Needed 150 times a year: the innermost shaft of a robot's forearm, which carries a motor's 28 N·m peak at 3,125 rpm to the wrist, inside a turning tube of 31 mm bore. On a scale along the axis, the motor's coupling has splines of module 0.8 with 19 teeth from −5 to 30 mm, beyond the motor shaft's end at −6 mm, and the wrist's socket has the same splines, opens at 1,423 mm and is 26.5 mm deep. Two ball bearings of 17 × 26 × 5 mm steady the shaft in the tube, with their facing sides at 490 and 950 mm; they must be held both ways, go on over the shaft's ends and draw out with it.

The tube's bore and the 17 mm bearings leave room for a slim solid rod. I take quenched and tempered 42CrMo4, sawn to 1,454.5 mm, which leaves half a millimetre free at each end.

Between the bearings it is 19 mm thick, so that its own shoulders at 490 and 950 mm locate them. These stand 1 mm high, because the rounded edge of a bearing's bore can take up 0.6 mm: the 0.5 mm shoulders of an 18 mm rod would leave its ring no flat face to stand on. Circlip grooves on the outer sides hold them there. Outside the seats I grind the rod to 16.97 mm, and the splines' tips are 16.8 mm, so each bearing slides along freely until its last 10 mm.

The splines are hobbed, 30 mm long at the motor and 26 mm at the wrist. Behind them, 12 mm necks of 13.1 mm let the hob run out. These are the weakest sections: 28 N·m gives 63 MPa of shear, which the steel bears easily. At that peak the rod winds up by about 3.3°, which the reducer behind it divides down.

The part in CadQuery (millimetres):

```python
"""Axis 6 shaft."""

import math
import cadquery as cq

FOREARM = 1645
K5 = 0.011

# Involute splines
MODULE, TEETH, PRESSURE = 0.8, 19, 20
TIP_D, ROOT_D = 16.8, 13.2
BORE = 14.5
SIZE = 17.0  # over the floors of the hub's ways

BEARING_BORE, BEARING_WIDTH = 17, 5  # 61803
CLIP_GROOVE, CLIP_GROOVE_WIDTH = 16.2, 1.1

CASE_FACE = -36
LID_T = 20
MOTOR_X = CASE_FACE - LID_T
MOTOR_SHAFT_LENGTH = 50
SOCKET_6 = -222
ENGAGED, END_FLOAT = 26, 0.5  # at each end of a shaft
STEADIES = (490, 950)
HOB_RUN_OUT, SHAFT_LEAD_IN, PASSING = 12, 1, 0.03

STOCK = 19
X0 = MOTOR_X + MOTOR_SHAFT_LENGTH + END_FLOAT
X1 = FOREARM + SOCKET_6 + ENGAGED
SPLINED = (30, ENGAGED)  # the teeth's length at each end


def polar(radius, angle):
    return radius * math.cos(angle), radius * math.sin(angle)


def involute(angle):
    return math.tan(angle) - angle


def flank_point(radius, module, teeth, pressure, width):
    """On the involute flank of a gap that lies about the X axis and has that width along the pitch circle."""
    pitch, angle = module * teeth / 2, math.radians(pressure)
    local = math.acos(min(pitch * math.cos(angle) / radius, 1))
    return polar(radius, width / (2 * pitch) - involute(angle) + involute(local))


def spline_gap(z0, z1):
    """The gap between two teeth, about the X axis."""
    radii = (ROOT_D / 2, (BORE - 0.2) / 2, (2 * BORE + SIZE) / 6, SIZE / 2)
    a, b, c, d = (flank_point(r, MODULE, TEETH, PRESSURE, math.pi * MODULE / 2) for r in radii)
    return (
        cq.Workplane("XY", origin=(0, 0, z0))
        .moveTo(*a)
        .lineTo(*b)
        .threePointArc(c, d)
        .lineTo(d[0] + 1, d[1])
        .lineTo(d[0] + 1, -d[1])
        .lineTo(d[0], -d[1])
        .threePointArc((c[0], -c[1]), (b[0], -b[1]))
        .lineTo(a[0], -a[1])
        .close()
        .extrude(z1 - z0)
    )


def end_profile(end, way, splined, steady):
    """From each end: teeth, a neck for the hob, and a length that the bearing passes over to its seat.

    The end has a lead-in, and the neck has sides of 45 degrees.
    """
    tip, neck = TIP_D / 2, round(ROOT_D - 0.1, 1) / 2
    passing, seat = (BEARING_BORE - PASSING) / 2, (BEARING_BORE + K5) / 2
    teeth_end = end + way * splined
    neck_end = teeth_end + way * HOB_RUN_OUT
    seat_start = steady - way * (BEARING_WIDTH + 5)
    return [
        (0, end),
        (tip - SHAFT_LEAD_IN, end),
        (tip, end + way * SHAFT_LEAD_IN),
        (tip, teeth_end),
        (neck, teeth_end + way * (tip - neck)),
        (neck, neck_end - way * (passing - neck)),
        (passing, neck_end),
        (passing, seat_start),
        (seat, seat_start),
        (seat, steady),
        (STOCK / 2, steady),
    ]


rear = end_profile(X0, 1, SPLINED[0], STEADIES[0])
front = end_profile(X1, -1, SPLINED[1], STEADIES[1])
shaft = (
    cq.Workplane("XZ")
    .polyline(rear + front[::-1])
    .close()
    .revolve(360, (0, 0, 0), (0, 1, 0))
)

# The gaps that leave the shaft's teeth standing, one of them on +X
for z0, z1 in ((X0, X0 + SPLINED[0] + 2), (X1 - SPLINED[1] - 2, X1)):
    gap = spline_gap(z0, z1)
    for k in range(TEETH):
        shaft = shaft.cut(gap.rotate((0, 0, 0), (0, 0, 1), 360 * (k + 0.5) / TEETH))

# Rear and front circlip grooves
for z in (STEADIES[0] - BEARING_WIDTH - CLIP_GROOVE_WIDTH, STEADIES[1] + BEARING_WIDTH):
    ring = (
        cq.Workplane("XY", origin=(0, 0, z))
        .circle(BEARING_BORE / 2 + 0.5)
        .circle(CLIP_GROOVE / 2)
        .extrude(CLIP_GROOVE_WIDTH)
    )
    shaft = shaft.cut(ring)

result = shaft
```
